This piece closes the top of a wheeled robot's welded body and carries an equipment housing with an arm on it. Coordinates in mm: x from the centreline, y rearward from midway between the axles, z from the ground.

- Side plates stand 620 apart inside. Their upper edge is level at z 364 from y 472 to -365, then falls to y -495, z 264.
- Cross walls meet it from below at y ±160. Also welded under it are two channels that stiffen the rear wall for a mast, at x ±140, y 441 to 469, and the roof of a bumper groove, 15 up the slope from its lower edge.
- Two rails at x ±297 bring in 35 kg and a tilting moment of 76 N m. The housing's four M6 screws are at y -117 and 217; six more hold the rails, at y -335, 50 and 425.
- Wheel drives, 80 across and 340 long, go in and out through the front and rear bays. The middle bay needs access too.
- Controls 32 deep sit in a panel on the slope.
- A 24 mm cable bundle passes at x 0, y 184.
- Removable lids and the panel seal on it against drips.
- 10 pieces a year.

One 3 mm sheet of 5052-H32 with a single bend follows the side plates' edge, so deck and slope have no seam between them. It is laser cut flat, then bent.

Three openings, 536 mm wide and 170, 260 and 188 mm long, give access to the bays, and the drives pass the outer two. They leave 42 mm strips along the sides for lids and rails, and strips of 53 and 107 mm over the cross walls, which support them. The cable hole, 30 mm for a grommet, lies in the wider strip. The slope has a 554 x 118 mm opening. Corners are rounded to 8 mm.

The rail screws sit 13 mm from the side plates, so the arm's load goes almost straight into them. With the arm out over a corner, tilting lifts one housing screw with 76 / 2 x √(1 / 0.334² + 1 / 0.594²) = 131 N, less 86 N of weight. Pressed-in M6 nuts take that easily. Lids and panel get 52 holes for pressed-in M3 nuts.

The part in build123d (millimetres):

```python
"""Top frame."""

from types import SimpleNamespace
from build123d import *

SIDE, PLATE, SHEET = 5, 3, 2  # side plates, which carry the wheels; the rest of the welded body; covers and brackets
BODY_HALF = 315
INSIDE_HALF = BODY_HALF - SIDE
NOSE_Y, RIDGE_Y = -495, -365
TAIL_Y = 472
BROW_Z = 264
FRAME_Z = 364
SLOPE = Plane((0, NOSE_Y, BROW_Z), x_dir=(1, 0, 0), z_dir=(0, BROW_Z - FRAME_Z, RIDGE_Y - NOSE_Y))
GASKET_GAP = 1
GROMMET_HOLE = 30
DECK_SCREW_X = 277
WINDOW_HALF = 268
DECKS = {"Front deck": ((-356, -133), (-338, -168), (-347, -150)),  # one lid a bay: its ends, those of the opening under it, and its rows of flush screws
         "Middle deck": ((-131, 166), (-115, 145), (-123, 152)), "Rear deck": ((236, 464), (252, 440), (244, 452))}
DECK_SCREWS = {name: [(k * DECK_SCREW_X / 2, y) for k in range(-2, 3) for y in rows] + [(side * DECK_SCREW_X, sum(rows) / 2) for side in (-1, 1)] for name, (_, _, rows) in DECKS.items()}
RAIL_X = 297
RAIL_SCREWS_Y = (-335, 50, 425)
HARNESS_HOLE = (0, 184)
PANEL_PITCH, PANEL_EDGE, PANEL_ROWS = 96, 286, (7.5, 75, 143)
PANEL_SCREWS = [(x, s) for s in PANEL_ROWS[::2] for x in (-PANEL_EDGE, *(k * PANEL_PITCH for k in range(-2, 3)), PANEL_EDGE)] + [(side * PANEL_EDGE, PANEL_ROWS[1]) for side in (-1, 1)]
PANEL_WINDOW = (277, 16, 134)  # half width, bottom, top
HOOD_Y, HOOD_HALF_LENGTH = 50, 185
HOOD_INSIDE = HOOD_HALF_LENGTH - SHEET - GASKET_GAP
FRAME_PROFILE = SimpleNamespace(side=30, lip=2.2, deep=9, wide=16.5, nut=4.5)  # slot 8
BEAM_Y = HOOD_INSIDE - FRAME_PROFILE.side / 2
CLINCH = {3: (4.2, 6.3, 1.5), 4: (5.4, 7.9, 2), 6: (8.7, 11, 4)}  # hole, body, height
DOWN = (Align.CENTER, Align.CENTER, Align.MAX)


def neighbours(points):
    return zip([points[-1], *points[:-1]], points, [*points[1:], points[0]])


def shape(*points):
    """A closed outline; a third number at a corner chamfers it, or rounds it if it is negative."""
    corners = []
    for before, point, after in neighbours(points):
        here = Vector(*point[:2])
        corners += [here + (Vector(*other[:2]) - here).normalized() * point[2] for other in (before, after)] if point[2:] and point[2] > 0 else [here]
    face = Face(Wire.make_polygon(corners))
    for x, y, radius in (point for point in points if point[2:] and point[2] < 0):
        face = face.fillet_2d(-radius, [face.vertices().sort_by_distance((x, y, 0))[0]])
    return face if face.normal_at().Z > 0 else -face


def bent(line, thickness):
    """The section of a sheet that lies to the left of a line, bent at an inside radius of one thickness."""
    points = [Vector(*point) for point in line]
    lefts = [(b - a).normalized().rotate(Axis.Z, 90) for a, b in zip(points, points[1:])]
    near, far = [], []
    for point, one, two in zip(points, [lefts[0], *lefts], [*lefts, lefts[-1]]):
        across, turn = point + (one + two) * (thickness / (1 + one.dot(two))), one.cross(two).Z
        radii = (0, 0) if abs(turn) < 1e-6 else (2 * thickness, thickness) if turn > 0 else (thickness, 2 * thickness)
        near.append((point.X, point.Y, -radii[0]))
        far.append((across.X, across.Y, -radii[1]))
    return shape(*near, *far[::-1])


def drilled(d, depth):
    """Plain holes downward from the current locations."""
    Cylinder(d / 2, depth, align=DOWN, mode=Mode.SUBTRACT)


def level(points, z=0):
    return [Pos(x, y, z) for x, y in points]


def rounded_window(half, start, end, radius):
    return shape((-half, start, -radius), (half, start, -radius), (half, end, -radius), (-half, end, -radius))


def rail_holes():
    return [(side * RAIL_X, y) for side in (-1, 1) for y in (*RAIL_SCREWS_Y, HOOD_Y - BEAM_Y, HOOD_Y + BEAM_Y)]


with BuildPart() as frame:
    extrude(Plane.YZ * bent([(TAIL_Y, FRAME_Z), (RIDGE_Y, FRAME_Z), (NOSE_Y, BROW_Z)], PLATE), INSIDE_HALF, both=True)
    extrude(SLOPE * rounded_window(*PANEL_WINDOW, 8), -PLATE, mode=Mode.SUBTRACT)
    for _, opening, _ in DECKS.values():
        extrude(Pos(0, 0, FRAME_Z) * rounded_window(WINDOW_HALF, *opening, 8), -PLATE, mode=Mode.SUBTRACT)
    with Locations((*HARNESS_HOLE, FRAME_Z)):
        drilled(GROMMET_HOLE, PLATE)
    for size, places in ((3, [SLOPE.location * place for place in level(PANEL_SCREWS)]), (3, level(sum(DECK_SCREWS.values(), []), FRAME_Z)), (6, level(rail_holes(), FRAME_Z))):
        with Locations(places):
            drilled(CLINCH[size][0], PLATE)

result = frame.part
```
